- One of two ears that anchor the lower end of a hydraulic cylinder, which tilts a cutting head.
- Datum: the cylinder's pin, 30 mm across and horizontal.
- The ears stand on a vertical steel plate whose face is 62 mm behind the pin. That plate ends 28 below the pin and runs on upward.
- The cylinder's eye is 25 wide and turns in a gap of 26 between the ears.
- The cylinder pushes or pulls with up to 44 kN, shared by both ears. It leans 16 to 21 degrees forward from upright as the head tilts.
- Water spray and grit.
- 80 a year.

The cylinder works almost parallel to the plate that carries the ear, so the ear is a short cantilever bent along its foot. Each takes 22 kN, of which about 21 acts along the plate on a lever of 62 mm: 1.3 kN m.

I laser-cut it from 12.7 mm S355 and weld it on. The foot is 96 long, which gives 1.3 × 10⁶ / 19,500 mm³ = 67 MPa, or about 80 with the cylinder's lean.

That length can't be centred on the pin, because the plate below ends after 28. The foot therefore runs 20 down and 76 up, which leaves 8 mm of plate for the weld at the bottom.

Round the pin the ear has a 36 mm radius, so 21 mm of metal surrounds the hole. The hole is bored in line with its twin after welding.

The part in build123d (millimetres):

```python
"""Tilt base ear. The pin's axis is Z; X points up, and Y forward from the plate that carries the ear."""

import functools
import math
from build123d import *

T13 = 12.7
T19 = 19.05
CLEAR = {3: 3.4, 4: 4.5, 5: 5.5, 6: 6.6, 8: 9, 10: 11, 12: 13.5, 16: 17.5, 20: 22}
BIG_PIN = 30
EAR_R = 40
MOUNT_X = 1335
SLEW_T = 80
SLEW_RING = 20
SLEW_X = MOUNT_X + T19
ROTOR_X = SLEW_X + SLEW_T + SLEW_RING
ROTOR_FACE = ROTOR_X + T19
TILT_CYLINDER = ((1535, 700), (1665, 1090))


def lobe(points, centre, radius):
    """A polygon, counter-clockwise, that is closed by two tangents and an arc about centre."""
    c = Vector(*centre)

    def tangent(point, way):
        ray = Vector(*point) - c
        return math.atan2(ray.Y, ray.X) + way * math.acos(radius / ray.length)

    start, end = tangent(points[-1], 1), tangent(points[0], -1)
    rim = [c + Vector(math.cos(a), math.sin(a)) * radius for a in (start, start + (end - start) % math.tau / 2, end)]
    run = [rim[2], *(Vector(*p) for p in points), rim[0]]
    add(Face(Wire([*(Edge.make_line(a, b) for a, b in zip(run, run[1:])), Edge.make_three_point_arc(*rim)])))


def holes(d, points):
    with Locations(*points):
        Circle(d / 2, mode=Mode.SUBTRACT)


def lug(reach, base, radius, hole, t, fixture=()):
    """A lug about its pin, which lies along Z; its foot is reach away toward -Y."""
    with BuildPart() as piece:
        with BuildSketch():
            lobe([(base[0], -reach), (base[1], -reach)], (0, 0), radius)
            holes(hole, [(0, 0)])
            for point in fixture:
                holes(CLEAR[6], [point])
        extrude(amount=t / 2, both=True)
    return piece.part


@functools.cache
def make_tilt_base_ear():
    return lug(TILT_CYLINDER[0][0] - ROTOR_FACE, (-20, 76), EAR_R - 4, BIG_PIN, T13)


result = make_tilt_base_ear()
```
